Two transformers in each ionizing bar, 6,000 a year, need a V-0 coil carrier for 44 primary turns of 0.28 mm wire, two feedback turns over them, and 1,200 secondary turns that reach an estimated 1.7 kV peak. From the middle of the core pair, with x along its centre leg, the leg measures 4 mm in y and 4.85 mm in z, the core's backs are 20.5 mm apart and its outer legs 12 mm; the circuit board lies at z −5.4 and receives seven 0.8 mm pins with 1.2 × 0.3 mm heads, six at x −14.5 and y ±1, ±3 and ±5, one at x 14.5 and y 5. Room on the board runs from x −17 to 18, 17.6 mm wide and up to z 7; the wires are dip-soldered to the pins, and everything is then potted in epoxy that may run near 90 °C.

Voltage across the secondary governs this bobbin. Six cheeks make one 5 mm chamber for the primary and four of 2.4 mm for the secondary, so each of the four sees only 1,700 / 4 = 425 V.

PBT-GF30 V0 keeps its shape while the pins are soldered. The bobbin is injection moulded round the pins, whose heads lie in the middle of 1.5 mm shelves with 0.6 mm of plastic above and below, so they cannot pull out. Six pins stand at one end and the secondary's high-voltage pin alone at the other, 29 mm away.

The body is 20 mm long and fits between the core's backs with 0.25 mm at each end. Two slides form the bore, which is 4.2 × 5.05 mm in the middle and widens outward by 0.6° a side; the core leg has 0.1 mm all round. The cheeks stand on the board. A notch 1.5 mm wide in their lower edges lets the wire cross from chamber to chamber. Small pads on the shelves carry the cores.

The model, in FreeCAD:

```python
"""Bobbin."""

import math

import FreeCAD as App
import Part
from FreeCAD import Vector

BORE_DRAFT = 0.6
GENERATOR_BOARD = 1
GENERATOR_Z = 47.5
GENERATOR_TOP = GENERATOR_Z + GENERATOR_BOARD
LEAD_TAIL = 1.2
CORE_SIZE = (12.25, 16, 4.85)
CORE_LEG = 4
CORE_BACK = 2
FORMER, FORMER_R, CHEEK, CHEEK_SIZE, CROSSOVER = (6.2, 7), 1, 0.9, (11.4, 10.8), 1.5
PRIMARY_WIDTH = 5
SECTIONS = 4
SECTION_WIDTH = 2.4
CHEEK_X = [0, *[PRIMARY_WIDTH + CHEEK + (SECTION_WIDTH + CHEEK) * i for i in range(SECTIONS + 1)]]
CHEEK_X = [x - CHEEK_X[-1] / 2 for x in CHEEK_X]
SHELF_SIZE, SHELF_Z = (6.5, 13, 1.5), -2.9
TERMINAL_D = 0.8
TERMINAL_HEAD_D = 1.2
TERMINAL_HEAD = 0.3
TERMINAL_X, TERMINAL_PITCH = 14.5, 2
TERMINALS = [*[(-TERMINAL_X, TERMINAL_PITCH * (2.5 - i)) for i in range(6)], (TERMINAL_X, TERMINAL_PITCH * 2.5)]
CORE_Z = GENERATOR_TOP + CHEEK_SIZE[1] / 2
TERMINAL_Z = SHELF_Z - (SHELF_SIZE[2] + TERMINAL_HEAD) / 2  # the heads are moulded into the middle of the shelves
TERMINAL_LENGTH = CORE_Z + TERMINAL_Z - GENERATOR_Z + LEAD_TAIL


def make_bobbin_pin():
    head = Part.makeCylinder(TERMINAL_HEAD_D / 2, TERMINAL_HEAD)
    shaft = Part.makeCylinder(TERMINAL_D / 2, TERMINAL_LENGTH, Vector(0, 0, -TERMINAL_LENGTH))
    return head.fuse(shaft)


def make_drafted_block(width, depth, reach, draft):
    """A block that goes reach up and down from z = 0, and narrows by the draft both ways."""
    sections = []
    for z in (-reach, 0, reach):
        inset = abs(z) * math.tan(math.radians(draft))
        x, y = width / 2 - inset, depth / 2 - inset
        sections.append(Part.makePolygon([
            Vector(-x, -y, z), Vector(x, -y, z), Vector(x, y, z), Vector(-x, y, z), Vector(-x, -y, z),
        ]))
    return Part.makeLoft(sections, True, True)


end, pin = CHEEK_X[-1] + CHEEK / 2, make_bobbin_pin()

# the wires cross the cheeks here, and run under the shelves to their pins
crossover_height = CHEEK_SIZE[1] - FORMER[1]
crossover = Part.makeBox(
    2 * end, CROSSOVER, crossover_height,
    Vector(-end, -CROSSOVER / 2, -CHEEK_SIZE[1] / 2 - crossover_height / 2),
)
cheek = make_drafted_block(CHEEK, CHEEK_SIZE[0], CHEEK_SIZE[1] / 2, BORE_DRAFT)
cheeks = [cheek.translated(Vector(x, 0, 0)).cut(crossover) for x in CHEEK_X]

former = Part.makeBox(2 * CHEEK_X[-1], *FORMER, Vector(-CHEEK_X[-1], -FORMER[0] / 2, -FORMER[1] / 2))
former = former.makeFillet(FORMER_R, [e for e in former.Edges if e.BoundBox.XLength > CHEEK_X[-1]])

shelves = [
    Part.makeBox(*SHELF_SIZE, Vector(x, -SHELF_SIZE[1] / 2, SHELF_Z - SHELF_SIZE[2]))
    for x in (CHEEK_X[-1], -CHEEK_X[-1] - SHELF_SIZE[0])
]

# the cores lie on these pads
pads = [
    Part.makeBox(CORE_BACK, CORE_BACK, -SHELF_Z - CORE_SIZE[2] / 2, Vector(x, y - CORE_BACK / 2, SHELF_Z))
    for x in (CHEEK_X[-1], -CHEEK_X[-1] - CORE_BACK)
    for y in (-CORE_LEG, CORE_LEG)
]

bobbin = former.multiFuse(cheeks + shelves + pads).removeSplitter()

for x, y in TERMINALS:
    bobbin = bobbin.cut(pin.translated(Vector(x, y, TERMINAL_Z)))

# the bore widens towards both ends, and runs out past the cheeks
bore = make_drafted_block(CORE_SIZE[2] + 0.2, CORE_LEG + 0.2, end + 1, -BORE_DRAFT)
bore = bore.rotated(Vector(0, 0, 0), Vector(0, 1, 0), 90)

result = bobbin.cut(bore)
Part.show(result)
```
